A motor's position sensor must sit true to the shaft, behind a brake. Distances run rearward from the brake's rear face; angles share one zero.

- Centring: a fixed rim, 77.4 mm inside, from −22.8 to −18.3, is true to the shaft. The brake, 70 mm across, needs centring too.
- Sensor stator: 36.97 mm across, from 3.7 to 8.7, within 0.05 mm of the axis. It must turn for zeroing, then be held by three clamps with M2.5 screws at radius 21.3, at 90°, 210° and 330°. Their heels are 0.4 mm high. Its winding reaches 3 mm forward, within radius 16.
- M3 screws and studs at radius 31, every 60° from 30°, hold this part and the brake down; heads 5.5 mm.
- Leads run forward at radius 36.5, between 3° and 15°.
- A cover, 82 mm inside, goes over everything.
- 100 a year.

The only surface true to the shaft lies ahead of the brake, so the mount is a cup that reaches over it. Its skirt is 77.37 mm outside, enters the rim by 4 mm and stops 0.5 mm short of the bottom. The screws therefore press on the brake, not on the skirt.

Skirt and sensor seat are turned from the rear in one chucking, from 6061-T6. The brake register opens forward, so it is bored in a second one, with the skirt held in soft jaws; its 0.1 mm of clearance allows that. The clearances at rim and seat are 0.03 mm each on diameter, which can shift the sensor by 0.03 mm in all. That leaves 0.02 mm for turning errors.

The register is 70.1 mm across and 3 mm deep. The seat is 37 mm and ends 0.4 mm short of the stator's rear face, so the clamps' heels stand on the mount and their lips on the stator. A 33 mm bore clears the winding. The boss is 50 mm across, which leaves 3.25 mm to the M3 heads. An 18 mm wide gate, milled through floor and skirt at 10°, lets the leads pass.

CAD program (CadQuery, mm):

```python
"""Resolver mount. Its axis is z, which runs rearward; the brake's rear face lies at z = 120.3 (MOUNT_AT)."""

import math
import cadquery as cq

CLEAR = {2: 2.4, 2.5: 2.9, 3: 3.4, 4: 4.5, 6: 6.6}
LEAD_IN = 0.5
EDGE = 0.3
SLIP = 0.03


def polar(r, *angles):
    return [(r * math.cos(math.radians(a)), r * math.sin(math.radians(a))) for a in angles]


def spaced(count, first=0):
    return [first + k * 360 / count for k in range(count)]


BODY_END = 97.5
POCKET_R = 5.5
RIM_ID = 77.4
BRAKE_D = 70
BRAKE_R = 31
REACTION_T = 1.8
ARMATURE_T = 3.8
AIR_GAP = 0.2  # inside the brake
DISC_T = 2
LINING_T = 1
DISC_AT = BODY_END + REACTION_T + LINING_T
ARMATURE_AT = DISC_AT + DISC_T + LINING_T
MAGNET_AT = ARMATURE_AT + ARMATURE_T + AIR_GAP
MAGNET_L = 13
BRAKE_ANGLES = spaced(3, 90)
BRAKE_SCREWS = polar(BRAKE_R, *BRAKE_ANGLES)
POSTS = polar(BRAKE_R, *spaced(3, 30))
SPACERS = BRAKE_SCREWS + POSTS
MOUNT_AT = MAGNET_AT + MAGNET_L
MOUNT_T = 2.5
MOUNT_BOSS_D = 50
MOUNT_ID = 33
SKIRT_AT, SKIRT_D, SKIRT_ID, REGISTER_D, REGISTER_L = BODY_END + 0.5, RIM_ID - SLIP, 73, BRAKE_D + 0.1, 3  # a cup, which centres in the fixed rim and centres the brake
GATE_W, GATE_FLOOR, GATE_ANGLE = 18, 33.5, 10  # for the leads
RESOLVER_D = 37
RESOLVER_AT = 124
RESOLVER_END = 129
CLAMPS = polar(21.3, *BRAKE_ANGLES)
CLAMP_HEEL = 0.4

MOUNT_END = RESOLVER_END - CLAMP_HEEL
MOUNT_OUTSIDE = [(SKIRT_D, SKIRT_AT, LEAD_IN), (SKIRT_D, MOUNT_AT + MOUNT_T, EDGE), (MOUNT_BOSS_D, MOUNT_AT + MOUNT_T), (MOUNT_BOSS_D, MOUNT_END, EDGE)]
MOUNT_BORE = [(SKIRT_ID, SKIRT_AT, EDGE), (SKIRT_ID, MOUNT_AT - REGISTER_L), (REGISTER_D, MOUNT_AT - REGISTER_L, LEAD_IN), (REGISTER_D, MOUNT_AT),
              (MOUNT_ID, MOUNT_AT), (MOUNT_ID, RESOLVER_AT), (RESOLVER_D, RESOLVER_AT), (RESOLVER_D, MOUNT_END, EDGE)]


def half_section(outside, bore):
    """The closed (radius, station) polygon of a turned piece, with its chamfers."""
    ring, points = [(p[0] / 2, *p[1:]) for p in [*outside, *bore[::-1]]], []
    for k, p in enumerate(ring):
        if len(p) == 2:
            points.append(p)
            continue
        for q in (ring[k - 1], ring[(k + 1) % len(ring)]):
            t = p[2] / math.dist(p[:2], q[:2])
            points.append((p[0] + (q[0] - p[0]) * t, p[1] + (q[1] - p[1]) * t))
    return [p for k, p in enumerate(points) if math.dist(p, points[k - 1]) > 1e-6]


def level(z):
    return cq.Workplane("XY", origin=(0, 0, z))


lead_gate = (
    cq.Workplane("XY", origin=(GATE_FLOOR, 0, SKIRT_AT))
    .box(GATE_W, GATE_W, MOUNT_END - SKIRT_AT, centered=(False, True, False))
    .edges("|Z")
    .fillet(POCKET_R)
    .rotate((0, 0, 0), (0, 0, 1), GATE_ANGLE)
)
spacer_holes = level(MOUNT_AT).pushPoints(SPACERS).circle(CLEAR[3] / 2).extrude(MOUNT_T)
clamp_holes = level(MOUNT_AT).pushPoints(CLAMPS).circle(2.5 / 2).extrude(MOUNT_END - MOUNT_AT)

mount = (
    cq.Workplane("XZ")
    .polyline(half_section(MOUNT_OUTSIDE, MOUNT_BORE))
    .close()
    .revolve(360, (0, 0, 0), (0, 1, 0))
    .cut(lead_gate)
    .cut(spacer_holes)
    .cut(clamp_holes)
)

result = mount
```
